Until a gas trap is installed, each of its ports must be closed against air for twelve months, and must hold 17.2 bar during leak testing. The port has a cone at 20 degrees to the axis, 5.2 mm across at the mouth face (the datum) and narrowing to 3.3 mm at 2.6 mm depth. The customer's tube joint later seals on the same cone, so it must not be damaged. A nut pushes the plug in: it has a 6.7 mm bore, a flat floor 10.8 mm from its open end and a 3.4 mm hole through that floor. Its open end must stay clear of a hexagon 8.6 mm behind the datum. The technician removes the plug by hand once the nut is off. The yearly quantity is 8,000.

One solid piece has a single sealing face and nothing to swage, so it lifts out freely and leaves no ring behind. I make it from brass C360, turned in one chucking with a finely finished cone.

Only the first 0.8 mm of the nose matches the port's 20 degree cone, from 3.8 to 4.4 mm diameter. Beyond that the flank falls away and clears the port's rim. A narrow band reaches sealing pressure with a light pull on the nut, which spares the port. Test pressure pushes back with only 1.72 × 15.1 = 26 N.

The head is 5.8 mm across and 6 mm long. Its rear face stands 4.1 mm outside the mouth, which keeps the nut 1.9 mm off the hexagon and leaves enough head to grip by hand. A 3.175 mm stem passes through the nut's hole with 0.11 mm a side and keeps the plug in line while the nut is tightened.

The part in CadQuery (millimetres):

```python
"""Plug. Its nose is on z = 0, which seats 1.92 mm inside the port's mouth face; +Z points out of the port."""

from math import radians, tan
import cadquery as cq

TUBE_D = 3.175
EDGE = 0.3
CONE_ANGLE = 20
FERRULE_D = 5.8
NOSE_D = 3.8
FRONT_ANGLE = 15  # under the cone's angle, so that the nose wedges first
SEAL_L = 0.8  # the band that lies on the cone
PLUG_HEAD_L = 6
PLUG_L = 8.5
FRONT_CONE_L = (FERRULE_D - NOSE_D) / 2 / tan(radians(FRONT_ANGLE))
SEAL_D = NOSE_D + 2 * SEAL_L * tan(radians(CONE_ANGLE))

plug = (
    cq.Workplane("XZ")
    .polyline([(0, 0), (NOSE_D / 2, 0), (SEAL_D / 2, SEAL_L), (FERRULE_D / 2, FRONT_CONE_L),
               (FERRULE_D / 2, PLUG_HEAD_L), (0, PLUG_HEAD_L)])
    .close()
    .revolve(360, (0, 0), (0, 1))
    .faces(">Z")
    .workplane()
    .circle(TUBE_D / 2)
    .extrude(PLUG_L - PLUG_HEAD_L)
    .faces(">Z")
    .edges()
    .chamfer(EDGE)
)

result = plug
```
